This part keeps water out of a boat's hatchway, between a flat aluminium plate and a raised plastic coaming. Fixed stops hold the two faces 4 mm apart.

Measure x aft from the plate's fore edge.
- Corners of the plate and coaming, per side, as (x, half-breadth, radius): (0, 90, 16), (35, 143, 20), (143, 141, 300) and (341, 118, 12).
- The hatchway runs from x = 11 to 331, half-breadth 108, with corner radii of 28 fore and 48 aft.
- Four nuts with 13 mm flanges stand in the coaming at (55, ±128) and (321, ±106). Water can run down the fasteners to them, and must get no further.

Four hand knobs close the lid, so it must not take much force. It is opened at every battery change and must seal to IP67.

Hand knobs cannot squeeze solid rubber along a seal this long, so I use very soft closed-cell EPDM foam. It is 6 mm thick and is squeezed by a third, to 4, which also takes up small waves in the plastic.

The rim follows the plate's edge and is only 9 mm wide, to keep the closing force low and stay on the narrow land at the ends. The fasteners stand inside that line, so a plain rim would let their water in. Each therefore gets an eye: a 23 mm disc joined to the rim, with a 13 mm hole over the nut. That leaves 5 mm of foam between nut and hatchway.

The outline is cut by laser from one sheet, so there is no joint to leak and no tool to pay for.

The part in CadQuery (millimetres):

```python
"""Hatch gasket. A narrow rim of soft foam on the coaming, with an eye round each nut.

x runs aft, with the plate's fore edge at x = 417; z = 0 is the coaming's top.
"""

import math

import cadquery as cq

SIDES = (-1, 1)  # port, starboard
HATCH_PLATE_PLAN = [(417, 90, 16), (452, 143, 20), (560, 141, 300), (758, 118, 12)]
GASKET_T = 6
GASKET_W = 9
GASKET_EYE = 23
FORE_KNOB = (472, 128, 250)
AFT_KNOB = (738, 106, 271)
KNOBS = [(x, side * y, z) for x, y, z in (FORE_KNOB, AFT_KNOB) for side in SIDES]
NUT_FLANGE = {4: (9, 1), 6: (13, 1.5)}  # closed rivet nuts: flange diameter and thickness


def rounded_plan(half, z=0, grow=0):
    """An outline at height z, symmetric about the centre plane, from the corners (x, y, radius) of its starboard half."""
    ring = half[::-1] + [(x, -y, r) for x, y, r in half if y]
    points = [cq.Vector(x, y) for x, y, r in ring]
    outline = cq.Workplane("XY", origin=(0, 0, z))
    for i, (x, y, r) in enumerate(ring):
        corner = points[i]
        back = (points[i - 1] - corner).normalized()
        ahead = (points[(i + 1) % len(points)] - corner).normalized()
        half_angle = back.getAngle(ahead) / 2
        reach = r / math.tan(half_angle)
        start = corner + back * reach
        middle = corner + (back + ahead).normalized() * (r / math.sin(half_angle) - r)
        end = corner + ahead * reach
        outline = outline.lineTo(start.x, start.y) if i else outline.moveTo(start.x, start.y)
        outline = outline.threePointArc((middle.x, middle.y), (end.x, end.y))
    outline = outline.close()
    return outline.offset2D(grow) if grow else outline


spots = [(x, y) for x, y, z in KNOBS]
opening = rounded_plan(HATCH_PLATE_PLAN, grow=-GASKET_W).extrude(GASKET_T)
eyes = cq.Workplane("XY").pushPoints(spots).circle(GASKET_EYE / 2).extrude(GASKET_T)
holes = cq.Workplane("XY").pushPoints(spots).circle(NUT_FLANGE[6][0] / 2).extrude(GASKET_T)
gasket = rounded_plan(HATCH_PLATE_PLAN).extrude(GASKET_T).cut(opening).union(eyes).cut(holes)

result = gasket
```
